A plastic hood brings a 7 mm power cable into a motor, and this part must seal both hood and cable to IP65 at 95 °C.

Datum: the metal face, midway between the hood's two screws; x rearward, y across. The hood covers x −15 to 3.6 and y ±14. It stands 1 mm off the metal on rigid sleeves, 3.2 across, at y ±11. A slot in the metal, 15 × 4.4, lies across the datum and must stay open. The metal is two parts, which meet in a joint across the face at x −4.

The cable leaves forward at x −15, with its axis 5.8 above the metal. The hood has an arch of 4.4 radius over it, with sides leaning out 2° down to the base. A clamp ring sits on the cable from 4 mm inside the hood's front. The hood is later filled with resin, upside down through the slot, and nothing may run out. 10,000 a year.

Two seals are asked for, under the hood and round the cable. Made apart, they would leave a seam where they meet, so gasket and bush are one moulding. It is FKM, because 95 °C is too near the limit of nitrile.

The gasket is 1 mm thick and just fills the gap that the sleeves fix. Squeezing that whole area would lift the hood, so only a bead round the slot is compressed: 1 wide and 0.35 high. It ends 8.7 from the middle, inside the sleeves at 9.4, so the screws pull on both sides of it and the hood does not tip. Forward it ends at x −3.4, 0.6 short of the joint in the metal, so it presses on one part only.

The bush has a 7 mm bore and a 1.2 wall, 0.3 more than the arch leaves it. That quarter of squeeze grips cable and hood together. It goes 4 in, up to the clamp ring, and tapers for 2 mm outside. Its foot fills the arch down to the gasket, which also keeps the resin in.

The model, in FreeCAD:

```python
"""Power seal."""

import math
import FreeCAD as App
import Part
from FreeCAD import Vector

HOOD_W = 28
HOOD_BACK = 3.6
HOOD_SCREW_Y = 11
SLEEVE_OD = 3.2
SEAL_T, BEAD_W, BEAD_H, BEAD_LAND = 1, 1, 0.35, 0.2  # only the bead round the slot is squeezed; it lies between the screws, so the hood does not tip
BUSH_WALL = 1.2
BUSH_OUT = 2
BUSH_LIP = 0.9
BUSH_IN = 4
POWER_HOOD = dict(front=-15, lead=7, lead_h=5.8, exit=(-15, 0), heading=180, slot=(0, 4.4, 15))


def lean(height, degrees):
    return height * math.tan(math.radians(degrees))


def polar(radius, degrees):
    return radius * math.cos(math.radians(degrees)), radius * math.sin(math.radians(degrees))


def hood_plate(hood, inset, thickness):
    length = HOOD_BACK - hood["front"] - 2 * inset
    width = HOOD_W - 2 * inset
    return Part.makeBox(length, width, thickness, Vector(hood["front"] + inset, -width / 2, 0))


def bush_plane(hood):
    """Where the lead leaves the hood; z points along the lead, y up."""
    way = polar(1, hood["heading"])
    turn = App.Rotation(Vector(-way[1], way[0], 0), Vector(0, 0, 1), Vector(*way, 0), "ZXY")
    return App.Placement(Vector(*hood["exit"], hood["lead_h"]), turn)


def arch(hood, r, depth):
    """The section of a bush with its foot, so deep inside the hood."""
    foot = r + lean(hood["lead_h"], 2)
    left, right = Vector(-r, 0, -depth), Vector(r, 0, -depth)
    top = Part.Arc(right, Vector(0, r, -depth), left).toShape()
    sides = Part.makePolygon([
        left,
        Vector(-foot, -hood["lead_h"], -depth),
        Vector(foot, -hood["lead_h"], -depth),
        right,
    ])
    return Part.Face(Part.Wire([top] + sides.Edges))


def slot_prism(x, long, wide, height):
    """A straight slot along y, standing on z = 0."""
    r, end = wide / 2, (long - wide) / 2
    a, b = Vector(x + r, -end, 0), Vector(x + r, end, 0)
    c, d = Vector(x - r, end, 0), Vector(x - r, -end, 0)
    outline = Part.Wire([
        Part.LineSegment(a, b).toShape(),
        Part.Arc(b, Vector(x, end + r, 0), c).toShape(),
        Part.LineSegment(c, d).toShape(),
        Part.Arc(d, Vector(x, -end - r, 0), a).toShape(),
    ])
    return Part.Face(outline).extrude(Vector(0, 0, height))


def slot_taper(x, long, wide, height, growth):
    """A slot along y, hanging from z = 0, its radius larger by growth at the bottom."""
    r, end = wide / 2, (long - wide) / 2
    low = r + growth
    section = Part.makePolygon([
        Vector(x - r, -end, 0),
        Vector(x + r, -end, 0),
        Vector(x + low, -end, -height),
        Vector(x - low, -end, -height),
        Vector(x - r, -end, 0),
    ])
    middle = Part.Face(section).extrude(Vector(0, 2 * end, 0))
    cap = Part.makeCone(low, r, height, Vector(x, end, -height), Vector(0, 0, 1), 180)
    other_cap = cap.rotated(Vector(x, 0, 0), Vector(0, 0, 1), 180)
    return middle.multiFuse([cap, other_cap]).removeSplitter()


hood = POWER_HOOD

(shift, wide, long), r = hood["slot"], hood["lead"] / 2

seal = hood_plate(hood, 0.1, SEAL_T)
for y in (HOOD_SCREW_Y, -HOOD_SCREW_Y):
    seal = seal.cut(Part.makeCylinder(SLEEVE_OD / 2, SEAL_T, Vector(0, y, 0)))
seal = seal.cut(slot_prism(shift, long, wide, SEAL_T))

# the bead narrows downwards on both flanks
draft = lean(BEAD_H, 20)
land = BEAD_LAND + BEAD_W
bead = slot_taper(shift, long + 2 * land, wide + 2 * land, BEAD_H, -draft)
bead = bead.cut(slot_taper(shift, long + 2 * BEAD_LAND, wide + 2 * BEAD_LAND, BEAD_H, draft))

bush = arch(hood, r + BUSH_WALL, BUSH_IN).extrude(Vector(0, 0, BUSH_IN - 0.1))
bush = bush.fuse(Part.makeCone(r + BUSH_WALL, r + BUSH_LIP, BUSH_OUT + 0.1, Vector(0, 0, -0.1)))
bush = bush.cut(Part.makeCylinder(r, BUSH_IN + BUSH_OUT, Vector(0, 0, -BUSH_IN)))
bush.Placement = bush_plane(hood)

result = seal.multiFuse([bead, bush]).removeSplitter()
Part.show(result)
```
